- Holds three small servo motors side by side in a robot's elbow. Each drives a toothed belt to one of three coaxial shafts.
- Datum: the shafts' axis. Motor centres: 62.9 mm at −40°, 60 mm at 16° and 60 mm at 72°.
- Each motor: 40 mm square, 0.73 kg, pilot 30 mm, two M4 screws on 46 mm, in line with the shafts' axis. Its pulley, 27.9 mm across, is already on when it is fitted from behind. Its screws pass through the plate into a tapped steel strip in front, 3.42 mm thick, with a 30 mm hole for the pulley.
- Each needs 2 mm of travel inward and 1 mm outward for its belt.
- The inner shaft's tail runs in a needle bearing, 10 mm outside and 6 mm long, on the datum axis.
- Three posts stand in front at (−12, −32), (70, −15) and (51, 49): 24 mm across, with 10 × 3 mm pilots and M5 screws through them.
- The motors' heat must leave through the posts.
- 400 a year.

Heat decides the material: 6061 leads it from the motor flanges to the posts. The plate is 6.35 mm thick, just enough for the whole needle bearing, and one milling set-up places all the openings.

Each motor gets three slots that point at the shafts' axis, one for the pilot and two for its screws. They let it slide 2 mm in and 1 mm out. The pilot's slot is 30.1 mm wide, so the 27.9 mm pulley goes through it and the motor can be fitted complete.

The needle bearing is pressed into a 9.97 mm bore on the axis.

The posts' pilots stand in blind seats 3.5 mm deep, half a millimetre more than they need. Each post therefore bears on its shoulder, and the screw's head clamps the 2.85 mm of plate left behind the seat. The outline is a band drawn round motors and posts.

CAD program (CadQuery, mm):

```python
"""Motor plate."""

import math
import cadquery as cq

LEAD_IN = 0.5
PRESS = 0.03  # a pressed shaft is this much over its hole
CLEAR = {3: 3.4, 4: 4.5, 5: 5.5, 6: 6.6, 8: 9.0, 10: 11.0, 16: 18.0}
WRIST_MOTOR_PILOT_D = 30
WRIST_MOTOR_PCD = 46
MOTOR_PLATE_T = 6.35
SPACER_D = 24
SPACER_PILOT = 10
SPACER_SEAT_DEPTH = 3.5
MOTOR_SLIDE = (-2, 1)  # each motor slides in to take its belt, and out to tension it
WRIST_MOTORS = {4: (62.9, -40), 5: (60, 16), 6: (60, 72)}  # by the robot axis that each drives: distance from the shafts' axis, and direction
SPACERS = [(-12, -32), (70, -15), (51, 49)]
TAIL_NEEDLE = (6, 10, 6)


def polar(r, angle, centre=(0, 0)):
    return centre[0] + r * math.cos(math.radians(angle)), centre[1] + r * math.sin(math.radians(angle))


def hull(*circles):
    """The outline that a band makes round circles (centre, radius), given anticlockwise."""
    ways = [math.degrees(math.atan2(b[1] - a[1], b[0] - a[0]) - math.acos((r - s) / math.dist(a, b))) for (a, r), (b, s) in zip(circles, circles[1:] + circles[:1])]
    band = cq.Workplane("XY")
    for k, (centre, r) in enumerate(circles):
        start, end = ways[k - 1], ways[k]
        first = polar(r, start, centre)
        band = band.lineTo(*first) if k else band.moveTo(*first)
        band = band.threePointArc(polar(r, start + (end - start) % 360 / 2, centre), polar(r, end, centre))
    return band.close()


def slots(r, angle, travel, width, offsets=(0,)):
    """Cutters for slots along a direction, from travel[0] to travel[1] about r plus each offset."""
    middle = r + (travel[0] + travel[1]) / 2
    return (
        cq.Workplane("XY")
        .transformed(rotate=(0, 0, angle))
        .pushPoints([(middle + offset, 0) for offset in offsets])
        .slot2D(travel[1] - travel[0] + width, width)
        .extrude(MOTOR_PLATE_T)
    )


MOTORS_456 = {axis: polar(*place) for axis, place in WRIST_MOTORS.items()}

plate = hull(((-4, 2), 18), (SPACERS[0], SPACER_D / 2), (MOTORS_456[4], 29), (MOTORS_456[5], 33), (MOTORS_456[6], 29)).extrude(MOTOR_PLATE_T)

for r, a in WRIST_MOTORS.values():
    plate = plate.cut(slots(r, a, MOTOR_SLIDE, WRIST_MOTOR_PILOT_D + 0.1))
    plate = plate.cut(slots(r, a, MOTOR_SLIDE, CLEAR[4], (-WRIST_MOTOR_PCD / 2, WRIST_MOTOR_PCD / 2)))

# needle bore and spacer seats
plate = (
    plate.faces(">Z")
    .workplane(origin=(0, 0, 0))
    .hole(TAIL_NEEDLE[1] - PRESS)
    .pushPoints(SPACERS)
    .cboreHole(CLEAR[5], SPACER_PILOT, SPACER_SEAT_DEPTH)
)

# lead-ins
result = (
    plate.faces(">Z")
    .edges("%CIRCLE")
    .filter(lambda e: abs(e.radius() - SPACER_PILOT / 2) < 0.1)
    .chamfer(LEAD_IN)
)
```
